Six of these carry the moving plate of a robot track on its guide blocks. The datum is the centre of a block's top face, with y along the rail and x toward the outside of the track. The block has M10 threads, 16 mm deep, at x = ±36, y = ±26; its plastic end caps end at y = ±48.7. The moving plate's flat underside lies 27.5 mm up, and its own M10 screws come down at x = -36, y = ±26. A fixed sheet cover reaches in over the block from outside as far as x = -5, between 18.5 and 20.5 mm up, and must never be touched. Its upright wall runs along the outside, with the inner face at x = 50. A strike plate for the end buffers is screwed on ahead of the end caps with two M5 at x = -39 and -17, 18.5 mm up, and may be needed at either end. Allow 3 kN down and 7 kN along the rail. Yearly need: 900.

The cover decides the shape. The part must be full height on one side of its edge and low on the other, so it is a step: a foot 94 x 100 x 15 mm, with a web rising to 27.5 mm from x = -47 to -9. That leaves 4 mm beside the cover's edge and 3.5 mm below it, and 3 mm between the foot and the cover's wall.

It is milled from a sawn block of S235, since both bearing faces must be flat and parallel. The plate's two long screws pass through the web into the block. Under the cover there is no room for heads, so the two screws in the foot sit in counterbores 10.5 mm deep.

A buffer's 7 kN passes into the moving plate through the two long screws alone. At about 27 kN each they hold 2 · 27 · 0.15 = 8.1 kN by friction, which is close. The length of 100 mm puts the end faces 1.3 mm beyond the caps. Both ends are tapped M5, so one part serves all six places.

The model, in build123d:

```python
"""Riser."""

from typing import NamedTuple
from build123d import *

DOWN = (Align.CENTER, Align.CENTER, Align.MAX)
CUT = Mode.SUBTRACT
SIDES = (-1, 1)
PITCH = {3: 0.5, 4: 0.7, 5: 0.8, 6: 1, 8: 1.25, 10: 1.5, 12: 1.75, 16: 2}
CORE = {3: 2.5, 4: 3.3, 5: 4.2, 6: 5, 8: 6.8, 10: 8.5, 12: 10.2, 16: 14}
FINE = 1.5  # the pitch of glands, sockets and buffers
CLEAR = {3: 3.4, 4: 4.5, 5: 5.5, 6: 6.6, 8: 9, 10: 11, 12: 13.5, 16: 17.5}
REAM_STOCK, REAM_RUN = 0.3, 2  # the drill is this much smaller and deeper than the reamer


class Holes(NamedTuple):
    """A pattern of like holes: their mouths, and the way out of the metal."""
    at: list
    out: Vector
    d: float
    depth: float
    kind: str = "drill"  # drill, tap, ream, flat, or jig (reamed down to the drill's point)
    blind: bool = False
    head: tuple = ()  # counterbore: diameter, depth
    sink: float = 0  # 90 degree countersink
    fine: bool = False
    run_out: int = 3  # a blind thread's drill goes this many pitches deeper

    @property
    def pitch(self):
        return FINE if self.fine else PITCH[self.d]

    def seats(self, lift=0):
        """Where the screws' heads bear."""
        return [Location(Plane(p + self.out * (lift - (self.head[1] if self.head else 0)), z_dir=self.out)) for p in self.at]

    def facing(self, lift):
        """The seats of a pair of pins, with x along the line between them."""
        return [Location(Plane(p + self.out * lift, x_dir=self.at[1] - self.at[0], z_dir=self.out)) for p in self.at]

    def pilot(self):
        """Diameter and depth of the drill."""
        if self.kind == "tap":
            return self.d - FINE if self.fine else CORE[self.d], self.depth + self.run_out * self.pitch * self.blind
        if self.kind in ("ream", "jig"):
            return round(self.d - REAM_STOCK, 1), self.depth + REAM_RUN * self.blind * (self.kind == "ream")
        return self.d, self.depth


def y_holes(y, way, points, *size, **more):
    return Holes([Vector(x, y, z) for x, z in points], Vector(0, way, 0), *size, **more)


def z_holes(z, way, points, *size, **more):
    return Holes([Vector(x, y, z) for x, y in points], Vector(0, 0, way), *size, **more)


def pierce(*patterns):
    """Cuts the patterns into the part that is being built."""
    for h in patterns:
        with Locations(*[Plane(p, z_dir=h.out) for p in h.at]):
            for d, depth in {(h.d, h.depth), h.pilot(), h.head or (h.d, h.depth)}:
                Cylinder(d / 2, depth, align=DOWN, mode=CUT)
            if h.kind == "jig" or h.kind == "drill" and h.blind:
                with Locations((0, 0, -h.depth)):
                    Cone(0, h.pilot()[0] / 2, 0.3 * h.pilot()[0], align=DOWN, mode=CUT)
            if h.sink:
                Cone(0, h.sink / 2, h.sink / 2, align=DOWN, mode=CUT)


def row(n, pitch, middle=0):
    return [middle + (k - (n - 1) / 2) * pitch for k in range(n)]


def span(length, middle=0):
    return middle - length / 2, middle + length / 2


def grid(xs, ys):
    return [(x, y) for x in xs for y in ys]


def brick(x, y, z, mode=Mode.ADD):
    with Locations((sum(x) / 2, sum(y) / 2, sum(z) / 2)):
        Box(abs(x[1] - x[0]), abs(y[1] - y[0]), abs(z[1] - z[0]), mode=mode)


BEAM_H = 180
BEAM_X, BEAM_Z = 250, 112  # middle across, underside
BEAM_TOP = BEAM_Z + BEAM_H
PAD_T = 15.5
PAD_TOP = BEAM_TOP + PAD_T
STOP_AT = (222, 354)
STRIKE_BOLTS = grid(row(2, 22), [14])
BLOCK_H = 42
BLOCK_BOLT_X, BLOCK_BOLT_Y = 36, 26
RISER_L, RISER_H, RISER_FOOT, RISER_X, RISER_WEB = 100, 27.5, 15, (-47, 47), -9  # x from the rail's middle
RISER_Z = PAD_TOP + BLOCK_H
RISER_THROUGH = z_holes(RISER_H, 1, grid([-BLOCK_BOLT_X], [-BLOCK_BOLT_Y, BLOCK_BOLT_Y]), CLEAR[10], RISER_H)
RISER_SUNK = z_holes(RISER_FOOT, 1, grid([BLOCK_BOLT_X], [-BLOCK_BOLT_Y, BLOCK_BOLT_Y]), CLEAR[10], RISER_FOOT, head=(17.5, 10.5))
RISER_STRIKE = [y_holes(s * RISER_L / 2, s, [(STOP_AT[0] - BEAM_X + x, STOP_AT[1] - RISER_Z + z) for x, z in STRIKE_BOLTS], 5, 10, "tap", True) for s in SIDES]

with BuildPart() as riser:
    brick(RISER_X, span(RISER_L), (0, RISER_FOOT))
    brick((RISER_X[0], RISER_WEB), span(RISER_L), (0, RISER_H))
    pierce(RISER_THROUGH, RISER_SUNK, *RISER_STRIKE)

result = riser.part
```
